The speed of a small centrifuge is set by hand on a potentiometer, and this knob turns it. Heights are from the front of the panel, on the shaft's axis.
- Shaft: 6 mm, with a flat that leaves 4.5 mm. It ends at 15.4, and the flat begins at 5.4. The flat faces the mark that is set.
- Around the shaft: a nut 10 across flats, up to 1.4, and a 7 mm threaded bush up to 2.4. Both should be hidden.
- The scale has nine marks over 240 degrees, with its ticks starting at radius 17. The setting must be readable.
- Turning must end at the last mark. A fixed peg, 2.4 across and 1.8 high, stands on the panel for this, its centre 11 mm out along that mark's line and 2.8 mm beyond it. The panel curves away to both sides, so the peg's top lies at only 1.5.
- The shaft turns with 10 to 20 N mm. The knob is fitted without tools and must not rattle.
- Yearly need: 20,000.

Torque is tiny, so the grip and the stop shape this knob. It is moulded in ABS as a hollow shell with 2 mm walls, and everything lies along the pull of a plain two-part mould.

The grip is 19 mm across with 16 flutes. Below it a skirt widens to 25 mm, which hides the nut and brings the pointer line nearer to the scale. The skirt also carries a dog, 3 mm wide and 1.5 mm deep, at radius 11.3. It overlaps the panel's peg by about 1 mm and meets it at the last mark.

The D-shaped bore is 9.5 mm long and has 0.1 mm of play, so it slides on. Five small ribs in it, three on the round and two on the flat, bite 0.1 mm into the fit and take up that play. No screw is needed. The solid end above the shaft is cored out to keep the section even.

The part in CadQuery (millimetres):

```python
"""Speed knob. The skirt's lower edge lies on z = 0, which is 1.9 mm in front of the panel; z points away from the panel, and the pointer toward +y."""

from math import radians, sqrt, tan
import cadquery as cq

STOP_AT = 11.3
STOP_H = 1.5
DOG_W = 3
KNOB_WALL, KNOB_DRAFT = 2, 1.5
KNOB_END, KNOB_GRIP = 5.5, 9.5  # from the face to the shaft's tip, and the length of the bore
SPEED_KNOB_D, SPEED_KNOB_H, SPEED_FLUTES, SKIRT_D, SKIRT_H = 19, 19, 16, 25, 4
SPINDLE_D = 6
SPINDLE_FLAT = 4.5
KNOB_PLAY, CRUSH, CRUSH_R = 0.1, 0.1, 0.5  # the bore's play, and the bite and radius of its crush ribs


def d_section(workplane, diameter, over_flat):
    flat = over_flat - diameter / 2
    half = sqrt((diameter / 2) ** 2 - flat**2)
    return workplane.moveTo(half, flat).threePointArc((0, -diameter / 2), (-half, flat)).close()


diameter = SPEED_KNOB_D
height = SPEED_KNOB_H
flutes = SPEED_FLUTES
skirt = SKIRT_D

foot, top = diameter / 2, diameter / 2 - height * tan(radians(KNOB_DRAFT))
start, grip = SKIRT_H, height - KNOB_END - KNOB_GRIP
outside = [(skirt / 2, 0), (skirt / 2 - 0.1, 1.5), (foot - 0.1, start)]
inside = [(foot - KNOB_WALL - 0.1, start - 1), (skirt / 2 - KNOB_WALL, 0)]
profile = [
    *outside, (top, height - 1.2), (top - 0.4, height - 0.7), (top - 0.9, height - 0.7), (top - 1.1, height), (0, height), (0, grip),
    (4.6, grip), (4.8, height - KNOB_WALL), (top - KNOB_WALL, height - KNOB_WALL), *inside,
]
part = cq.Workplane("XZ").polyline(profile).close().revolve(360, (0, 0, 0), (0, 1, 0))

flute = (
    cq.Workplane("XY", origin=(0, 0, 0.2))
    .circle(0.8)
    .extrude(height + 1)
    .rotate((0, 0, 0), (0, 1, 0), -KNOB_DRAFT)
    .val()
)
part = part.cut(
    cq.Workplane("XY", origin=(0, 0, start))
    .polarArray(foot + 0.3 - start * tan(radians(KNOB_DRAFT)), 180 / flutes, 360, flutes)
    .eachpoint(lambda loc: flute.moved(loc), True)
)

# pointer line
part = part.cut(
    cq.Workplane("XY", origin=(0, 0, start - 1))
    .circle(0.45)
    .extrude(height + 1)
    .rotate((0, 0, 0), (1, 0, 0), KNOB_DRAFT)
    .translate((0, foot + 0.1, 0))
)
part = part.cut(
    cq.Workplane("YZ")
    .polyline([(foot, start - 0.6), (skirt / 2, 0.9), (skirt / 2, start + 1), (foot, start + 1)])
    .close()
    .extrude(0.4, both=True)
)

part = part.union(cq.Workplane("XY").box(DOG_W, STOP_H, STOP_H).translate((0, STOP_AT, -STOP_H / 2)))

# the bore widens towards its mouth
flare = 2 * KNOB_GRIP * tan(radians(0.6))
bore = d_section(
    cq.Workplane("XY", origin=(0, 0, grip)), SPINDLE_D + KNOB_PLAY + flare, SPINDLE_FLAT + KNOB_PLAY + flare
)
bore = d_section(bore.workplane(offset=KNOB_GRIP), SPINDLE_D + KNOB_PLAY, SPINDLE_FLAT + KNOB_PLAY).loft()
part = part.cut(bore)

# crush ribs: three on the round, two on the flat
on_round = SPINDLE_D / 2 + CRUSH_R - CRUSH
on_flat = SPINDLE_FLAT - SPINDLE_D / 2 + CRUSH_R - CRUSH
part = part.union(
    cq.Workplane("XY", origin=(0, 0, grip))
    .pushPoints([(-on_round, 0), (0, -on_round), (on_round, 0), (-SPINDLE_D / 4, on_flat), (SPINDLE_D / 4, on_flat)])
    .circle(CRUSH_R)
    .extrude(KNOB_GRIP)
)

# cores the boss out
part = part.cut(
    cq.Workplane(obj=cq.Solid.makeCone(2, 1.9, KNOB_END - KNOB_WALL, cq.Vector(0, -0.7, height - KNOB_END)))
)

result = part
```
